Two disk drives on flat carriers face each other on the floor of a rack server, and this part supports both while stiffening the 1 mm floor beneath them; each loaded carrier weighs 8 N. From the midpoint between the drives, x across and y along them, z from the server's underside, the floor's top is at z = 1 and the carriers' underside at z = 8. The floor carries lock receptacles, 8.5 mm across, at (-31, -9.75), (31, 9.75) and (0, ±168.75), and pins, 6 mm across, at (-20, -9.75), (20, 9.75), (30, -168.75) and (-30, 168.75). Under the carriers, rubber grommets 9 mm across hang down at x = ±47.6. Each server needs four, so 8,000 a year.

The part fills a 7 mm space and should add stiffness to the floor, so it is a shallow U: a base on the floor and two legs whose edges carry the carriers at z = 8. A flat spacer would carry the drives but stiffen the floor far less.

It is 1 mm galvanised steel, laser-cut and bent; it has only plain holes. The legs' outer faces are 80 mm apart, which leaves 3.1 mm to the grommets. At 326 mm long, the base stops 1.5 mm short of the end receptacles.

The base is pierced where the floor's fittings come through: 9.5 mm for the receptacles and 7.5 mm for the pins. This leaves at least 0.5 mm all round, so the fittings never fight the rivets for position. Five 3.2 mm holes, one in the middle and two near each end, take the rivets that make base and floor work together.

The model, in CadQuery:

```python
"""Runner. Two carriers rest on its legs, and it stiffens the floor"""

import cadquery as cq

T = 1  # sheet, and its inside bend radius
RIVET_D = 3.2
ROWS = (186, 217.5)  # plug ends of two drives that face each other
CARRIER_Z, CARRIER_LOCKS, CARRIER_PINS = 8, [(-31, 6), (0, -153)], [(-20, 6), (30, -153)]  # a lock and a pin at each end
RUNNER, RUNNER_RIVETS = (80, 326), [(-30, -150), (30, -150), (0, 0), (-30, 150), (30, 150)]


def spots(point):
    """The x and y of a point of a carrier, in both bays over the runner."""
    x, y = point[0], point[1] - (ROWS[1] - ROWS[0]) / 2
    return [(x, y), (-x, -y)]


width, length = RUNNER

channel = (
    cq.Workplane("XY", origin=(0, 0, T))
    .box(width, length, CARRIER_Z - T, centered=(True, True, False))
    .edges("|Y and <Z")
    .fillet(2 * T)
)
inside = (
    cq.Workplane("XY", origin=(0, 0, 2 * T))
    .box(width - 2 * T, length, CARRIER_Z - 2 * T, centered=(True, True, False))
    .edges("|Y and <Z")
    .fillet(T)
)

runner = (
    channel.cut(inside)
    .copyWorkplane(cq.Workplane("XY", origin=(0, 0, CARRIER_Z)))
    .pushPoints(RUNNER_RIVETS)
    .hole(RIVET_D)
    .pushPoints(spots(CARRIER_LOCKS[0]))
    .hole(9.5)
    .pushPoints(spots(CARRIER_PINS[0]))
    .hole(7.5)
)

result = runner
```
